Please design the table base for a small lecture exhibit, five a year. It is light and front-heavy: a post holds a strip whose nose reaches 190 mm ahead of the post. Pressing there with 1.5 N must not tip it.

All positions are from the post's centre. The base may reach 40 mm forward, no more, because the view ahead must stay clear. The post's foot is 28 × 10 mm and must stand 26 mm above the table. It has M3 threads, 9 mm deep, at x = ±9, for countersunk M3 × 30 screws from below.

A circuit board, 58 × 28 × 1.6 mm, is centred 53 mm behind, its top level with the base; it has screws of 2.2 × 9.5 mm at x = ±25 and pins that stand 1.8 mm below it. A battery holder, 58 × 48 mm and 83 g with cells, is centred 116 mm behind, with 2.5 × 12 mm wood screws at x = ±15 through its 1.5 mm floor. Four adhesive feet are 10 mm across and 3 mm high. Keep the base itself below 330 g.

Stability decides the length. A block of 90 × 180 × 25 mm in beech plywood weighs about 270 g and starts 32 mm ahead of the post. The front feet are 24 mm ahead of it. About them, base and batteries hold (270 × 82 + 83 × 140) g mm, or 331 N mm. The nose is 166 mm further forward, so tipping takes 2.0 N.

The top is routed in one set-up. The post's seat is 2 mm deep, which puts its foot at 3 + 25 - 2 = 26 mm. The cutter leaves 2.5 mm corner radii, so the seat is 33 mm long and the post's square corners clear them. The board lies flush in a 1.6 mm recess with 0.4 mm of play a side. A well, 5 mm deep in all, leaves room for its pins.

Pilots of 1.7 mm, 11 mm deep, take the small screws. The post's screws are countersunk from below and reach 7 mm into its threads. Varnish gives the feet a surface that they stick to.

CAD program (CadQuery, mm):

```python
"""Base."""

import cadquery as cq

BASE_W, BASE_L, BASE_H, BASE_R, BASE_EDGE = 90, 180, 25, 6, 1  # it stays upright under 2 N on the nose of the strip
PLAY, LEAD_IN = 0.4, 0.5  # a side, in every seat
PILOT_D = 1.7
PILOT_DEPTH = 11
POST_W = 28
POST_T = 10
POST_SUNK = 2
POST_SEAT_R = 2.5
POST_PITCH = 18
POST_Y = -32  # places on the base count from its front face
POST_SEAT_L, POST_SEAT_W = POST_W + 2 * POST_SEAT_R, POST_T + 2 * PLAY
THREAD_CLEAR = 3.4
POST_SCREW_HEAD = 6.72
BOARD_L, BOARD_W, BOARD_T, BOARD_R = 58, 28, 1.6, 3
BOARD_Y = -85
BOARD_PITCH = 50
WELL_L, WELL_W, WELL_DEPTH = 42, 24, 5  # room for the pins, soldered and clipped
HOLDER_PITCH = 30
HOLDER_Y = -148


def pair(pitch, y=0):
    return [(-pitch / 2, y), (pitch / 2, y)]


def rounded_block(length, width, depth, radius, y):
    """A block with rounded corners, its top at z = 0."""
    return (
        cq.Workplane("XY")
        .box(length, width, depth, centered=(True, True, False))
        .edges("|Z")
        .fillet(radius)
        .translate((0, y, -depth))
    )


PILOTS = pair(BOARD_PITCH, BOARD_Y) + pair(HOLDER_PITCH, HOLDER_Y)

base = rounded_block(BASE_W, BASE_L, BASE_H, BASE_R, -BASE_L / 2).faces(">Z").edges().chamfer(BASE_EDGE)

# Seats of the board and the post, with lead-ins, and the well under the board's pins
base = (
    base.cut(rounded_block(BOARD_L + 2 * PLAY, BOARD_W + 2 * PLAY, BOARD_T, BOARD_R + PLAY, BOARD_Y))
    .cut(rounded_block(POST_SEAT_L, POST_SEAT_W, POST_SUNK, POST_SEAT_R, POST_Y))
    .faces(">Z")
    .edges(cq.selectors.BoxSelector((-BASE_W / 2 + 5, -BASE_L + 5, -0.1), (BASE_W / 2 - 5, -5, 0.1)))
    .chamfer(LEAD_IN)
    .cut(rounded_block(WELL_L, WELL_W, WELL_DEPTH, BOARD_R, BOARD_Y))
)

base = base.faces(">Z").workplane(origin=(0, 0, 0)).pushPoints(PILOTS).hole(PILOT_D, PILOT_DEPTH)

# Seen from below, y runs the other way
base = (
    base.faces("<Z")
    .workplane(origin=(0, 0, 0))
    .pushPoints(pair(POST_PITCH, -POST_Y))
    .cskHole(THREAD_CLEAR, POST_SCREW_HEAD, 90)
)

result = base
```
